Inside a robot's turret a cable bundle rises along the turning axis, and a hinged clamp must hold it still there. The clamp's post reaches 52 mm sideways from the axis and ends in an M6 stud, 8 mm long, which lies 38 mm above a flat iron floor. A round boss of 50 mm radius stands on that floor about the axis. Design what holds the stud to the floor, which can be tapped. Allow for a pull of 100 N on the bundle in any direction. It is dry inside, with some dust; 400 a year.

The stud is horizontal and the floor is flat, so an angle does the job: S235, 4 mm thick and 34 wide, laser cut, bent once and zinc plated. The leg stands 52 mm from the axis, just outside the boss, and the foot points away from the bundle, where a key can reach its two M5 screws.

The leg is 50 mm high and tapped M6 at 38. Four millimetres give four threads, and the stud comes out far enough behind for a thin lock nut.

The worst pull runs up the bundle and leans toward the leg, square to the line from the foot's screws to the clamp. That line is √((52 + 21)² + 38²) = 82 mm long, so at the screws the pull makes 100 N × 82 mm = 8.2 N m. Less its two 5.5 mm holes, the section there is 23 × 4² / 6 = 61 mm³, so the stress is 134 MPa, 57% of yield. The inside bend radius equals the thickness.

CAD program (CadQuery, mm):

```python
"""Clamp bracket. The floor is z = 0, and the turning axis stands at x = -52, y = 0."""

import cadquery as cq

CLEAR = {3: 3.4, 4: 4.5, 5: 5.5, 6: 6.6, 8: 9, 10: 11, 12: 13.5, 16: 18}

CLAMP_HIGH = 38
foot, leg, width, t, bend = 30, 50, 34, 4, 4
spots = [(21, -9), (21, 9)]
screw = 5
clamp_screw = 6

bracket = (
    cq.Workplane("XZ")
    .polyline([(0, 0), (foot, 0), (foot, t), (t, t), (t, leg), (0, leg)])
    .close()
    .extrude(width / 2, both=True)
    .edges(cq.selectors.NearestToPointSelector((t, 0, t)))
    .fillet(bend)
    .edges(cq.selectors.NearestToPointSelector((0, 0, 0)))
    .fillet(bend + t)
)

foot_holes = cq.Workplane("XY").pushPoints(spots).circle(CLEAR[screw] / 2).extrude(t)
leg_holes = cq.Workplane("YZ", origin=(0, 0, CLAMP_HIGH)).circle(clamp_screw / 2).extrude(t)

result = bracket.cut(foot_holes).cut(leg_holes)
```
